- Turns a piston's axial stroke into the radial travel of three gripper jaws. Datum: the axis and the underside of the cover above; depths run downward.
- Guide: a 23 H7 chamber down to 11.4 mm, interrupted by jaw slots at 60°, 180° and 300°.
- Each jaw has a flat T-hook sloping 35° from the axis, further out at its foot. Hook 5.9 mm wide, neck 3.0 mm. Square to the slope, from the axis 0.2 mm down with the jaws open, the hook lies between 2.15 and 4.65 mm and the jaw's shoulder starts at 7.2 mm.
- Stroke: 5.55 mm down from the open position; 546 N up, 512 N down, at worst all on one jaw.
- Below: an 8.2 mm bore to 14.6 mm with an O-ring 8 × 1.5, its groove starting at 12.1 mm. Then the piston, with an 8 mm seat ending at 17.9 mm and an M4 screw from below.
- Greased; two million cycles a year; 400 pieces.

Hooks slide on this piece under load at every cycle, so it is 16MnCr5, case-hardened 0.4 mm deep to 58 HRC and ground where it runs. Head and rod are one piece, which leaves no joint between the T-slots and the rod.

The blank is turned, then the three slots are milled on an angle plate at 35°. Each slot is 6.5 mm wide with a 3.3 mm neck. Floor and lips, at 2.1 and 4.7 mm, give the hook 0.05 mm on each face. A flat at 6.9 mm clears the jaw's shoulder.

The head is 5.3 mm high: 0.2 + 5.55 + 5.3 leaves 0.35 mm above the chamber floor when closed. Its 22.94 mm rim runs in the chamber and takes side load when one jaw grips first.

The rod is 7.94 mm, with a 20° lead-in for the seal. The grinding run-out under the head stays above the seal's groove. The M4 thread is in the rod's end.

The model, in CadQuery:

```python
"""Wedge. Z points up from its top face, which lies 0.2 under the cover's underside with the jaws open.

BODY_H, BORE_TOP and WEDGE_TOP are heights above the base of the gripper's body; the cover's underside is at BODY_H.
"""

from math import cos, radians, sin, tan
import cadquery as cq

THREADS = {2: (0.4, 1.6), 3: (0.5, 2.5), 4: (0.7, 3.3), 5: (0.8, 4.2)}
DRILL_POINT = 140
EDGE = 0.3
SEAL_LEAD = 20  # slope of every cone that meets an O-ring
JAW_ANGLES = (180, 300, 60)
WEDGE_ANGLE = 35
BODY_H = 34.1
BORE_TOP = 19.5
CHAMBER_D = 23  # H7; its three lands between the slots guide the wedge's head
ROD_SEAT_D, ROD_SEAT_DEPTH = 8, 3.3
WEDGE_TOP = BODY_H - 0.2
WEDGE_D, WEDGE_H = CHAMBER_D - 0.06, 5.3  # its ground rim runs on the chamber's lands
WEDGE_FLOOR, WEDGE_LIP, WEDGE_FLAT = 2.1, 4.7, 6.9
TEE_W, TEE_NECK = 6.5, 3.3
ROD_D, ROD_LEAD, ROD_THREAD = ROD_SEAT_D - 0.06, 0.35, 5.7
ROD_RELIEF_D, ROD_RELIEF_W = 7.5, 0.8  # run-out for the grinding wheel, which stays above the seal's groove
WEDGE_L = WEDGE_TOP - BORE_TOP + ROD_SEAT_DEPTH
SLOPE_SIN, SLOPE_COS = sin(radians(WEDGE_ANGLE)), cos(radians(WEDGE_ANGLE))


def point_length(d):
    return d / 2 / tan(radians(DRILL_POINT / 2))


def core_depth(size, thread):
    """The tap drill runs 1.5 pitches, and a little, past the thread."""
    return thread + 1.5 * THREADS[size][0] + 0.1


def lead_length(radial):
    return radial / tan(radians(SEAL_LEAD))


def turned(profile):
    """A solid of revolution about Z from (radius, z) corners."""
    return cq.Workplane("XZ").polyline(profile).close().revolve(360, (0, 0, 0), (0, 1, 0))


def blind_hole(d, depth, drill, drill_depth, mouth):
    """A hole down from z = 0: chamfered mouth, finished diameter, then the drill and its point."""
    lead = [(mouth / 2, 0), (d / 2, (d - mouth) / 2)] if mouth > d else [(d / 2, 0)]
    step = [(d / 2, -depth), (drill / 2, -depth)] if drill < d else []
    return turned([(0, 0), *lead, *step, (drill / 2, -drill_depth), (0, -drill_depth - point_length(drill))])


def tapped_hole(size, thread, mouth=0):
    return blind_hole(size, thread, THREADS[size][1], core_depth(size, thread), mouth)


def slope_plane():
    """Through the origin, with its normal square to the wedge's slope and its X running down that slope."""
    return cq.Plane(origin=(0, 0, 0), xDir=(SLOPE_SIN, 0, -SLOPE_COS), normal=(SLOPE_COS, 0, SLOPE_SIN))


def wedge_profile():
    """Outside of wedge and rod as (radius, z), from the top."""
    head, relief, rod = WEDGE_D / 2, ROD_RELIEF_D / 2, ROD_D / 2
    return [(head - EDGE, 0), (head, -EDGE), (head, EDGE - WEDGE_H), (head - EDGE, -WEDGE_H), (relief, -WEDGE_H), (relief, -WEDGE_H - ROD_RELIEF_W),
            (rod, -WEDGE_H - ROD_RELIEF_W), (rod, lead_length(ROD_LEAD) - WEDGE_L), (rod - ROD_LEAD, -WEDGE_L)]


# What one jaw takes away: the T-slot, its neck, and the flat that clears the jaw's shoulders
tee = cq.Workplane()
for level, top, width in ((WEDGE_FLOOR, WEDGE_LIP, TEE_W), (WEDGE_LIP, WEDGE_FLAT, TEE_NECK), (WEDGE_FLAT, WEDGE_D, WEDGE_D)):
    tee = tee.union(cq.Workplane(slope_plane()).workplane(offset=level).rect(2 * WEDGE_D, width).extrude(top - level))

wedge = turned([(0, 0), *wedge_profile(), (0, -WEDGE_L)])
for angle in JAW_ANGLES:
    wedge = wedge.cut(tee.rotate((0, 0, 0), (0, 0, 1), angle))
wedge = wedge.cut(
    tapped_hole(4, ROD_THREAD, 4 + EDGE).rotate((0, 0, 0), (1, 0, 0), 180).translate((0, 0, -WEDGE_L))
)

result = wedge
```
